This post carries one side of a tilting floor mirror. Heights are from the top of the foot it stands on.

- Foot: mortise 45.2 × 10.2 mm, 29 mm deep, long side fore and aft.
- Braces, fore and aft: 115 mm high and 15 mm thick, each located by 6 × 30 mm dowels at 25 and 70 mm, half in the post.
- Cross rail on the inner face: round-edged tenon 42 mm high, 8 mm thick, 15 mm long, centred at 98 mm.
- Pivot axis at 637 mm. Two flanged bushes, 12 mm outside, bodies 8 mm long, flanges 18 × 1 mm, are pressed in from either face. The inner flange stands on the inner face. Outside the outer flange, an 18.5 × 3 mm washer and a 0.9 mm spring should lie within the post's thickness.
- Load: 210 N down, acting 13.5 mm inside the inner face; clamp squeeze up to 580 N.
- Dark polished look, indoors. Yearly need: 400.

The post is cherry, 22 mm thick, routed from both faces. It stays 45 mm wide and parallel up to 115 mm, so the braces seat on straight edges, then tapers to 32 mm at the top, 664 mm up. The 3 mm edge radii leave a 16 mm flat for the 15 mm braces.

The tenon is 45 × 10 × 28 mm. The load's moment about the post's middle is 210 × 24.5 = 5.1 N m, which gives about 7 MPa in the tenon.

At the pivot, an 11.9 mm hole grips the 12 mm bushes. A well 19 mm across and 5 mm deep in the outer face takes flange, washer and spring, 4.9 mm together. The 17 mm of wood left holds both 8 mm bush bodies with 1 mm between them. At 580 N the outer flange presses on the wood with about 4 MPa.

The rail's mortise is a round-ended slot 42.2 × 8.2 mm, 16 mm deep, cut by the router as it is. Dowel holes are 6.1 mm, drilled in a jig.

CAD program (CadQuery, mm):

```python
"""Upright. Origin in the middle of the shoulder; +y is the inner face."""

import cadquery as cq

PIVOT_Z = 677
JOINT_PLAY = 0.2
FOOT_H = 40
UPRIGHT_W, UPRIGHT_TOP_W, UPRIGHT_EDGE_R = 45, 32, 3
UPRIGHT_T = 22
UPRIGHT_L, CROWN_R = 664, 14  # shoulder to crown
TENON_T, TENON_L = 10, 28
GLUE_ROOM = 1  # under tenons and dowels
GUSSET_H = 115
DOWEL_L = 30
DOWEL_HOLE = 6.1
DOWEL_HEIGHTS = (25, 70)
DOWEL_DEPTH = DOWEL_L / 2 + GLUE_ROOM
STRETCHER_Z = 138
STUB_W, STUB_T, STUB_L = 42, 8, 15  # its round-edged tenons
BUSH_HOLE, WELL_D, WELL_DEPTH = 11.9, 19, 5  # the hole is 15/32 in; the well holds flange, keyed washer and spring

upright = (
    cq.Workplane("XZ", origin=(0, UPRIGHT_T / 2, 0))
    .polyline([
        (-UPRIGHT_W / 2, -TENON_L), (UPRIGHT_W / 2, -TENON_L), (UPRIGHT_W / 2, GUSSET_H),
        (UPRIGHT_TOP_W / 2, UPRIGHT_L), (-UPRIGHT_TOP_W / 2, UPRIGHT_L), (-UPRIGHT_W / 2, GUSSET_H),
    ])
    .close()
    .extrude(UPRIGHT_T)
    .edges("|Y").edges(">Z").fillet(CROWN_R)
    .faces("|Y").edges("not <Z").fillet(UPRIGHT_EDGE_R)
)

cheek = (UPRIGHT_T - TENON_T) / 2
cheeks = (
    cq.Workplane("XY")
    .rarray(1, TENON_T + cheek, 1, 2)
    .rect(UPRIGHT_W, cheek)
    .extrude(-TENON_L)
)
upright = upright.cut(cheeks)

mortise = (
    cq.Workplane("XZ", origin=(0, UPRIGHT_T / 2, STRETCHER_Z - FOOT_H))
    .slot2D(STUB_W + JOINT_PLAY, STUB_T + JOINT_PLAY, 90)
    .extrude(STUB_L + GLUE_ROOM)
)
upright = upright.cut(mortise)

upright = (
    upright.copyWorkplane(cq.Workplane("XZ", origin=(0, -UPRIGHT_T / 2, 0)))
    .pushPoints([(0, PIVOT_Z - FOOT_H)])
    .cboreHole(BUSH_HOLE, WELL_D, WELL_DEPTH)
)

for way in (1, -1):
    dowel_holes = (
        cq.Workplane("YZ", origin=(way * UPRIGHT_W / 2, 0, 0))
        .pushPoints([(0, z) for z in DOWEL_HEIGHTS])
        .circle(DOWEL_HOLE / 2)
        .extrude(-way * DOWEL_DEPTH)
    )
    upright = upright.cut(dowel_holes)

result = upright
```
